The base of a pool cleaner (4,000 a year, chlorinated water) must bear 200 N on one wheel, 203 mm off the middle plane. From the floor under the rear axle (x forward, y left, z up) it takes 10 mm stub axles at (0, ±172.8, 85) and (320.3, ±172.8, 43.5), and 8.4 mm screw bosses of four mouldings that shrink 1 mm apart: rear shell (−42, ±70, 114), (101, ±140, 118); front shell (165, ±139, 118), (322, ±121, 100); hood (331, ±59, 56), (304, ±100, 56); core (−10, ±78, 103.5), (95, ±78, 103.5). A basket, x 151 to 320.5 and 203 wide, sits at z 20 over an inlet at x 252 to 282, 124 wide, inside a 1.4 mm wall, x 146 to 331 and 244 wide, at z 23.5; handles screw on at y ±154.3, wheel guards at ±168, and comb, flaps and weight on its floor.

So many seats at different heights call for one moulding, and 4,000 a year pays for the tool. I choose glass-filled polypropylene, which is stiff and takes up hardly any water. The body is a tray with 3 mm walls and low ribs across its floor.

A wheel load of 200 N acts 49 mm outside the rear wall and 65 mm outside the front one, where the axle bosses are rooted, so a rear boss takes 10 N m there and a front one 13 N m. A front boss, 18 mm across at its root round a 10 mm bore, bears that at 24 MPa even without its gussets, about a third of the material's strength. The bosses are 17 mm across at the seat, with four gussets each, and a slide on each side of the mould forms them. Pins in the slides core the bores a little under size, since solid bosses so thick would cool slowly and form voids, and a reamer then brings them to 10 mm.

Sixteen hollow posts rise to the bosses of the upper pieces, and the screws go up inside them. In each set of four, one post has a round collar and one an oblong collar. Three of the four screw holes are slots aimed at the round one, to take up the shrinkage. The slots let a screw move 1.1 mm, but an oblong collar with the same run of 1.6 mm would give only 0.9 mm of the 1 mm, and inside a post with 2.5 mm walls an 8 mm screw head would meet the wall after 0.84 mm. So the collar's run is 2 mm, which gives 1.1 mm, and the twelve slotted posts are 0.6 mm wider inside, which gives the heads 1.14 mm. That leaves these posts 2.2 mm walls; the other four have 2.5 mm. A grooved kerb holds the well's edge, and a low fence locates the basket.

The part in CadQuery (millimetres):

```python
"""Chassis."""

import math
import cadquery as cq

WALL = 2.5
DRAFT = 1.0
FINE_DRAFT = 0.6  # ribs, bosses, bores and teeth
RIB = 1.6
CORNER_R, THICK_CORNER_R = 1.2, 1.5  # inside corners, half a wall: of walls of 2.5 and of 3
ROOT_R, GROOVE_R = 0.8, 0.6  # at the roots of ribs and lips, and in narrow grooves
BIG, SMALL = 4.2, 2.9  # thread-forming screws ST4.2 and ST2.9
PILOT = {BIG: 3.4, SMALL: 2.3}
CLEAR = {BIG: 4.5, SMALL: 3.2}
NEST_H, NEST_PLAY = 4, 0.1  # collars that locate a boss before it is screwed
SLOT_W, SLOT_RUN = 4.8, 1.6  # slots for ST4.2 screws are so much longer than wide: they take up what large mouldings shrink apart
NEST_RUN, HEAD_ROOM = 2, 0.3  # for the same shrinkage, oblong collars are so much longer than wide, and slotted posts have so much more room all round the screw's head
SIDES = (-1, 1)  # right, left
REAR_TYRE_D = 170
FRONT_TYRE_D = 87
REAR = (0, REAR_TYRE_D / 2)
BELT_TAKE_UP = 0.8  # the axles stand so much further apart than a belt is wound for, which tensions it
FRONT = (319.5 + BELT_TAKE_UP, FRONT_TYRE_D / 2)
AXLE_D = 10
COLLAR_D = 16
AXLE_SEAT_Y = 172.8
GUARD_Y = 160.5
GUARD_SCREWS = [(34 * math.cos(math.radians(a)), 34 * math.sin(math.radians(a))) for a in (140, 220, 300)]
GUARD_SEAT_Y = 168
HANDLE_AT, HANDLE_RISE = (117, 39), 2.5  # foot of the rear arm (x, z); degrees
HANDLE_SPAN = 147
HANDLE_Y = (154.3, 207)
HANDLE_SCREWS = [(x, z) for x in (0, HANDLE_SPAN) for z in (9, 25)]
FRONT_MOUNTS = [(165, 139, 118, 33), (322, 121, 100, 30)]  # x, y, z of the joint, depth of the pilot hole
REAR_MOUNTS = [(101, 140, 118, 34), (-42, 70, 114, 33)]
CHASSIS = [(-57, 154, 22), (272, 154, 8), (288, 138, 8), (346, 138, 8)]
CHASSIS_Z, CHASSIS_WALL, CHASSIS_DRAFT, SEAT_Z = (14, 78), 3, 0.75, 20
CHASSIS_EDGE = [(-90, 78), (-40, 78), (-35, 114, 6), (10, 114, 10), (22, 78), (280, 78), (284, 74), (338, 74), (340, 71.3), (380, 71.3)]
DRUM_R, DRUM_Y = 29, 161
SPRUE_PAD = (160, 0)  # the sprue is cut off at this pad, level with the lowest spigots
INLET = [(252, 62, 8), (282, 62, 8)]
DRAIN = (200, 122)
FLAP_T = 1.5
SPIGOT_SHARE = 0.85
SWEEPER_X = 232
SWEEPER_SCREWS = (-100, -50, 0, 50, 100)
SWEEPER_BASE = 3.5
TRIM_AT = (-32.5, 129.5)
TRAY_Z = 108
TROUGH_Z = 72
CORE_MOUNTS, CORE_SEAT_Z = [(x, s * 78) for x in (-10, 95) for s in SIDES], TRAY_Z - NEST_H - 0.5
PLATEAU_Z = 150
WELL_FOOT = [(146, 122, 6), (331, 122, 122)]  # middle of the suction well's wall, round the basket
WELL_ROOT = 3.8
WELL_DRAFT = 0.55
WELL_FOOT_Z = 23.5
FENCE_Z = 28
WELL_PLAY, KERB_Z = 0.2, 31  # its edges stand in grooves of chassis and duct
HOOD_MOUNTS, HOOD_MOUNT_Z = [(x, s * y) for x, y in ((331, 59), (304, 100)) for s in SIDES], 56
BASKET_X = (151, 320.5)
BASKET_R = 101.5
BASKET_GATE_X, GATE_ROOM = 217, 1.2  # it is gated under its right rim; the room that the scar has there
COVER_Z = (21, 36.5)
OVER = cq.Location((0, 0, 0), (1, 0, 0), 180)


def lean(height, draft=DRAFT):
    return abs(height) * math.tan(math.radians(draft))


def outline(corners, inset=0.0, z=0.0, plane="XY"):
    """A wire through corners (x, y) or (x, y, radius), moved inward by inset, at height z over the plane."""
    points = [cq.Vector(c[0], c[1]) for c in corners]
    sense = math.copysign(1, sum(a.cross(b).z for a, b in zip(points, points[1:] + points[:1])))
    bends = []
    for k, corner in enumerate(corners):
        a, b = (points[k] - points[k - 1]).normalized(), (points[(k + 1) % len(points)] - points[k]).normalized()
        turn = sense * math.atan2(a.cross(b).z, a.dot(b))
        inward, convex = cq.Vector(-a.y - b.y, a.x + b.x).normalized() * sense, math.copysign(1, turn)
        tip = points[k] + inward * (inset / math.cos(turn / 2)) + cq.Vector(0, 0, z)
        radius = max(corner[2] - inset * convex, 0.3) if len(corner) > 2 and corner[2] else 0
        run = radius * math.tan(abs(turn) / 2)
        bends.append((tip - a * run, tip + inward * (convex * radius * (1 / math.cos(turn / 2) - 1)), tip + b * run))
    edges = []
    for bend, following in zip(bends, bends[1:] + bends[:1]):
        if (bend[0] - bend[2]).Length > 1e-6:
            edges.append(cq.Edge.makeThreePointArc(*bend))
        if (bend[2] - following[0]).Length > 1e-6:
            edges.append(cq.Edge.makeLine(bend[2], following[0]))
    return cq.Wire.assembleEdges(edges).moved(cq.Location(cq.Plane.named(plane)))


def both(half):
    """The whole outline from its left half."""
    return [(c[0], -c[1], *c[2:]) for c in half] + half[::-1]


def rectangle(x0, x1, y0, y1, radius=0):
    return [(x0, y0, radius), (x1, y0, radius), (x1, y1, radius), (x0, y1, radius)]


def drafted(corners, z0, z1, draft=DRAFT, inset=0.0):
    """A prism from z0 to z1 that narrows by its draft on the way (it widens if the draft is negative)."""
    ends = [outline(corners, inset, z0), outline(corners, inset + lean(z1 - z0, draft), z1)]
    return cq.Workplane(obj=cq.Solid.makeLoft(ends, True))


def group(*bodies):
    """Bodies to add or cut together."""
    return cq.Workplane().add([piece for body in bodies for piece in body.vals()])


def placed(body, *places):
    """Copies of a body at these places."""
    return cq.Workplane().add([body.val().moved(place) for place in places])


def joined(body, added):
    """The body with the added pieces; selects the edges at which they meet it."""
    before, pieces = body.val(), cq.Compound.makeCompound(added.vals())

    def meets(edge):
        middle = cq.Vertex.makeVertex(*edge.positionAt(0.5).toTuple())
        return middle.distance(pieces) < 0.01 and middle.distance(before) < 0.01

    return body.union(added).edges().filter(meets)


def across(corners):
    """A side view (x, z), extruded from y = -300 to 300."""
    return cq.Workplane(obj=cq.Solid.extrudeLinear(outline(corners, z=300, plane="XZ"), [], cq.Vector(0, 600, 0)))


def turned(corners):
    """A half section (radius, z), revolved about Z."""
    return cq.Workplane("XZ").polyline(corners).close().revolve(360, (0, 0, 0), (0, 1, 0))


def sideways(side, x=0, z=0, y=0):
    """A place on that side, with its z pointing outward."""
    return cq.Location((x, side * y, z), (1, 0, 0), -90 * side)


def boss(length, screw=BIG):
    """A screw boss with its mouth at z = 0 and its root at z = length."""
    return turned([(0, 0), (screw, 0), (screw + lean(length, FINE_DRAFT), length), (0, length)])


def pilot(depth, screw=BIG):
    """The hole for a thread-forming screw, from z = 0 up, with its lead-in."""
    r = PILOT[screw] / 2
    return turned([(0, 0), (r + 0.4, 0), (r, 0.5), (r - lean(depth, FINE_DRAFT), depth), (0, depth)])


def tower(height, screw=BIG, inset=0.0):
    """A hollow post from z = 0 up to its screw seat; inset gives the room inside it."""
    r = screw + 3.1 - inset
    return turned([(0, 0), (r + lean(height), 0), (r + lean(inset), height - inset), (0, height - inset)])


def nest(radius, run=0.0):
    """A collar on z = 0, with a lead-in, that takes a boss or leg of this radius; run makes it so much longer along x."""
    bore = radius + NEST_PLAY
    wall = [(bore, -0.5), (bore + 1.7, -0.5), (bore + 1.6, NEST_H), (bore + 0.8, NEST_H), (bore + lean(NEST_H, FINE_DRAFT), NEST_H - 1)]
    if not run:
        return turned(wall)
    start = [(-r, z) for r, z in wall]
    bend = cq.Workplane("YZ").polyline(start).close().revolve(180, (0, 0, 0), (0, 1, 0))
    straight = cq.Workplane("YZ").polyline(start).close().extrude(-run)
    half = bend.union(straight).translate((run / 2, 0, 0))
    return half.union(half.rotate((0, 0, 0), (0, 0, 1), 180))


def band(plan, z0, z1, half, draft=DRAFT):
    """A wall along a plan, which is twice half thick at z0 and thins by its draft toward z1."""
    return drafted(plan, z0, z1, draft, -half).cut(drafted(plan, z0, z1, -draft, half))


def rib(start, end, z0, z1, thick=RIB):
    """A rib between two points of the plan, with its root at z0 and its tip at z1."""
    a, b = cq.Vector(*start), cq.Vector(*end)
    half = thick / 2 + lean(z1 - z0, FINE_DRAFT)
    body = drafted(rectangle(0, (b - a).Length, -half, half), z0, z1, FINE_DRAFT)
    return placed(body, cq.Location(cq.Plane(a, b - a, cq.Vector(0, 0, 1))))


def coved_rib(start, end, z0, z1, thick=RIB):
    """A rib that stands on a level face at z0, with a cove on each side of its root."""
    a, b, sunk = cq.Vector(*start), cq.Vector(*end), z0 + math.copysign(0.5, z0 - z1)
    half = thick / 2 + lean(z1 - z0, FINE_DRAFT)
    flank = [(half + 1, sunk), (half + 1, z0), (half, z0, ROOT_R), (thick / 2, z1)]
    profile = flank + [(-y, *rest) for y, *rest in flank[::-1]]
    body = cq.Workplane(obj=cq.Solid.extrudeLinear(outline(profile, plane="YZ"), [], cq.Vector((b - a).Length, 0, 0)))
    return placed(body, cq.Location(cq.Plane(a, b - a, cq.Vector(0, 0, 1))))


def cylinder(radius, z0, z1):
    return cq.Workplane("XY", origin=(0, 0, z0)).circle(radius).extrude(z1 - z0)


def spigot(rubber):
    """The spigot under a washer, which keeps a screw from crushing a rubber piece that is so thick; it stands on z = 0."""
    return cylinder(SMALL, 0, SPIGOT_SHARE * rubber)


def basket_plan():
    return both([(BASKET_X[0], BASKET_R, 8), (BASKET_X[1], BASKET_R, BASKET_R)])


HANDLE_PLACE = cq.Location((HANDLE_AT[0], 0, HANDLE_AT[1]), (0, 1, 0), -HANDLE_RISE)


def handle_screws():
    spots = [(HANDLE_PLACE * cq.Location((x, 0, z))).toTuple()[0] for x, z in HANDLE_SCREWS]
    return [(x, z) for x, _, z in spots]


def chassis_tray(depth=0.0):
    """The chassis's solid, depth under its outside; it runs on above the rim."""
    return drafted(both(CHASSIS), 130, CHASSIS_Z[0] + depth, CHASSIS_DRAFT, depth - lean(130 - CHASSIS_Z[1], CHASSIS_DRAFT))


def chassis_room():
    return chassis_tray(CHASSIS_WALL).edges("<Z").fillet(THICK_CORNER_R)


def on_floor(feature, radius):
    """A feature of the chassis with a cove round its root, on a patch of the floor."""
    floor, box = CHASSIS_Z[0] + CHASSIS_WALL, feature.val().BoundingBox()
    patch = cq.Workplane().box(box.xlen + 4, box.ylen + 4, 1).translate((box.center.x, box.center.y, floor - 0.5))
    root = cq.selectors.BoxSelector((box.xmin - 1, box.ymin - 1, floor - 0.1), (box.xmax + 1, box.ymax + 1, floor + 0.1), boundingbox=True)
    return feature.union(patch).edges(root).fillet(radius)


def post_groups():
    """The tops of the four hollow posts that carry each shell, the hood and the core; a screw passes each from below."""
    shells = [[(x, s * y, z) for x, y, z, _ in mounts for s in SIDES] for mounts in (FRONT_MOUNTS, REAR_MOUNTS)]
    return shells + [[(x, y, z) for x, y in mounts] for mounts, z in ((HOOD_MOUNTS, HOOD_MOUNT_Z), (CORE_MOUNTS, CORE_SEAT_Z))]


def chassis_towers():
    return [top for posts in post_groups() for top in posts]


def tower_vent():
    """A notch through the top of a post and its collar, which lets the air out; z = 0 is the top of the post."""
    return drafted(rectangle(BIG - 0.1, 10, -1.1, 1.1), NEST_H, -WALL - 2.5).rotate((0, 0, 0), (0, 0, 1), 45)


def well_half(z):
    """Half the thickness of the suction well's wall."""
    return WELL_ROOT / 2 - lean(z - PLATEAU_Z, WELL_DRAFT)


def axle_boss(root_y):
    """A boss for a pressed axle; its z is the distance from the middle plane."""
    return turned([(0, root_y), (COLLAR_D / 2 + 0.5 + lean(AXLE_SEAT_Y - root_y), root_y), (COLLAR_D / 2 + 0.5, AXLE_SEAT_Y), (0, AXLE_SEAT_Y)])


def axle_gusset(root_y, rib_r):
    side_view = [(4, root_y), (rib_r, root_y), (rib_r - 1, GUARD_Y - 1), (COLLAR_D / 2, AXLE_SEAT_Y - 2), (4, AXLE_SEAT_Y - 2)]
    return rib((0, 0), (40, 0), root_y, AXLE_SEAT_Y).intersect(across(side_view))


bottom, floor = CHASSIS_Z[0], CHASSIS_Z[0] + CHASSIS_WALL
front_y, side_y = CHASSIS[-1][1] - 2, CHASSIS[0][1] - 2
chassis = chassis_tray().edges("<Z").fillet(2.5)

# the axle bosses, the drums round the front ones, and their gussets
drum = turned([(DRUM_R - WALL - 0.4, front_y), (DRUM_R, front_y), (DRUM_R - 0.4, DRUM_Y), (DRUM_R - WALL, DRUM_Y)])
drum = drum.edges(">Z").edges(cq.selectors.RadiusNthSelector(-1)).fillet(1)
for feature, axle in ((axle_boss(side_y + 0.6), REAR), (axle_boss(front_y), FRONT), (drum, FRONT)):
    for s in SIDES:
        chassis = joined(chassis, placed(feature, sideways(s, *axle))).sort(lambda edge: edge.Length())[-2:].fillet(CORNER_R)
for axle, root_y, rib_r in ((REAR, side_y + 0.6, 17), (FRONT, front_y, DRUM_R - 0.8)):
    places = [sideways(s, *axle) * cq.Location((0, 0, 0), (0, 0, 1), a) for s in SIDES for a in range(45, 360, 90)]
    gussets = placed(axle_gusset(root_y, rib_r), *places)
    chassis = joined(chassis, gussets).filter(lambda edge: edge.Length() > 3 * RIB).fillet(ROOT_R)
chassis = chassis.cut(group(chassis_room(), across([*CHASSIS_EDGE, (380, 140), (-90, 140)])))
chassis = chassis.union(group(*(on_floor(placed(tower(z - bottom), cq.Location((x, y, bottom))), THICK_CORNER_R) for x, y, z in chassis_towers())))

# gussets behind the side handles, and webs that tie the core's posts to each other and to the walls at the rear axles
(rear_post, post_y), (front_post, _) = CORE_MOUNTS[1], CORE_MOUNTS[3]
webs = [rib((rear_post, s * post_y), (front_post, s * post_y), floor - 1, TROUGH_Z - 2) for s in SIDES]
for x, y, top in ((140, 131, 70), (240, 131, 70), (rear_post, post_y, TRAY_Z - 10), (12, 139, TRAY_Z - 10)):
    webs += [rib((x, s * y), (x, s * (side_y + 0.6)), floor - 1, top) for s in SIDES]
chassis = joined(chassis, group(*webs)).filter(lambda edge: floor - 1 <= edge.Center().z <= TROUGH_Z - 10).fillet(CORNER_R)
floor_ribs = [((x, -148), (x, 148)) for x in (rear_post, 55, 125, 178)] + [((-50, s * post_y), (338, s * post_y)) for s in SIDES]
chassis = chassis.union(group(*(coved_rib(*ends, floor, SEAT_Z, 2) for ends in floor_ribs)))

# the grooved kerb that the suction well stands in, the fence that locates the basket, and the collar that the basket's inlet shuts on
groove = well_half(WELL_FOOT_Z) + WELL_PLAY + lean(KERB_Z - WELL_FOOT_Z, 2)
kerb = on_floor(band(both(WELL_FOOT), floor - 1, KERB_Z, groove + 1.8), CORNER_R)
kerb = kerb.cut(band(both(WELL_FOOT), KERB_Z, floor, groove, 2).edges("<Z").fillet(GROOVE_R))
fence = drafted(basket_plan(), floor - 1, FENCE_Z, inset=-3.2).cut(drafted(basket_plan(), SEAT_Z, floor - 2, inset=1.5))
fence = on_floor(fence.cut(drafted(basket_plan(), SEAT_Z, FENCE_Z + 1, -4, -0.5)), CORNER_R)
collar = on_floor(drafted(both(INLET), floor - 1, COVER_Z[0] - 0.1, inset=-WALL), CORNER_R)
chassis = chassis.union(group(kerb, fence, collar))

# the inlet, a pocket in the basket's seat under the scar of its gate, and the room in the posts
pocket = drafted(rectangle(BASKET_GATE_X - 6, BASKET_GATE_X + 6, -BASKET_R - 0.45, 4 - BASKET_R), SEAT_Z, SEAT_Z - GATE_ROOM, 3)
rooms = [
    placed(tower(z - bottom, BIG + (HEAD_ROOM if k % 4 else 0), WALL), cq.Location((x, y, bottom)))  # the first of each four has no slot
    for k, (x, y, z) in enumerate(chassis_towers())
]
chassis = chassis.cut(group(drafted(both(INLET), bottom - 1, SEAT_Z + 2), pocket, *rooms))

# of four posts, a round collar on the first locates the piece and an oblong one on the second keeps it square; the screws' slots point at the first
firsts = [cq.Location(posts[0]) for posts in post_groups()]
aimed = [
    cq.Location(cq.Plane(cq.Vector(*top), cq.Vector(top[0] - first[0], top[1] - first[1], 0), cq.Vector(0, 0, 1)))
    for first, *others in post_groups()
    for top in others
]
seats = [placed(nest(BIG), *firsts), placed(nest(BIG, NEST_RUN), *aimed[::3])]
slots = placed(cq.Workplane("XY", origin=(0, 0, -4)).slot2D(SLOT_RUN + SLOT_W, SLOT_W).extrude(8), *aimed)
holes = [placed(cylinder(CLEAR[BIG] / 2, -4, 4), *firsts)]
holes.append(placed(tower_vent(), *(cq.Location(top) for top in chassis_towers())))

# in the floor: bosses for the inlet brush and the drain flaps, the sprue's pad, the trim weight's hole and the drain holes
for spots, rubber, top, end in (
    ([(SWEEPER_X, y) for y in SWEEPER_SCREWS], SWEEPER_BASE, SEAT_Z, SEAT_Z),
    ([(DRAIN[0], s * DRAIN[1]) for s in SIDES], FLAP_T, WELL_FOOT_Z - 0.3, WELL_FOOT_Z - 1.5),
):
    mouth = bottom - SPIGOT_SHARE * rubber
    mouths = [cq.Location((*spot, mouth)) for spot in spots]
    seats.append(placed(boss(top - floor + 1, SMALL), *(cq.Location((*spot, top)) * OVER for spot in spots)))
    seats.append(placed(spigot(rubber), *mouths))
    holes.append(placed(pilot(end - mouth, SMALL), *mouths))
pad_h = SPIGOT_SHARE * SWEEPER_BASE
seats.append(placed(turned([(0, 0), (4, 0), (3.3, -pad_h), (0, -pad_h)]), cq.Location((*SPRUE_PAD, bottom))))
holes.append(placed(cylinder(CLEAR[BIG] / 2, 0, CHASSIS_WALL), cq.Location((*TRIM_AT, bottom))))
holes += [cq.Workplane("XY", origin=(DRAIN[0], s * DRAIN[1], bottom)).rarray(16, 20, 2, 2).circle(4.5).extrude(CHASSIS_WALL) for s in SIDES]

# outside the walls: the seats of guards and handles, and the axles' bores
guard_seat = boss(GUARD_SEAT_Y - side_y - 0.8).cut(pilot(GUARD_SEAT_Y - side_y - 2.5))
seats.append(placed(guard_seat, *(sideways(s, REAR[0] + x, REAR[1] + z, GUARD_SEAT_Y) * OVER for x, z in GUARD_SCREWS for s in SIDES)))
handle_places = [sideways(s, x, z, HANDLE_Y[0]) for x, z in handle_screws() for s in SIDES]
seats.append(placed(cylinder(5.5, -2, 0), *handle_places))
holes.append(placed(cylinder(CLEAR[BIG] / 2, -5, 0), *handle_places))
bore = turned([(0, -40), (AXLE_D / 2, -40), (AXLE_D / 2, -0.8), (AXLE_D / 2 + 0.5, 0), (0, 0)])
holes.append(placed(bore, *(sideways(s, *axle, AXLE_SEAT_Y) for axle in (REAR, FRONT) for s in SIDES)))

result = chassis.union(group(*seats)).cut(slots).cut(group(*holes))
```
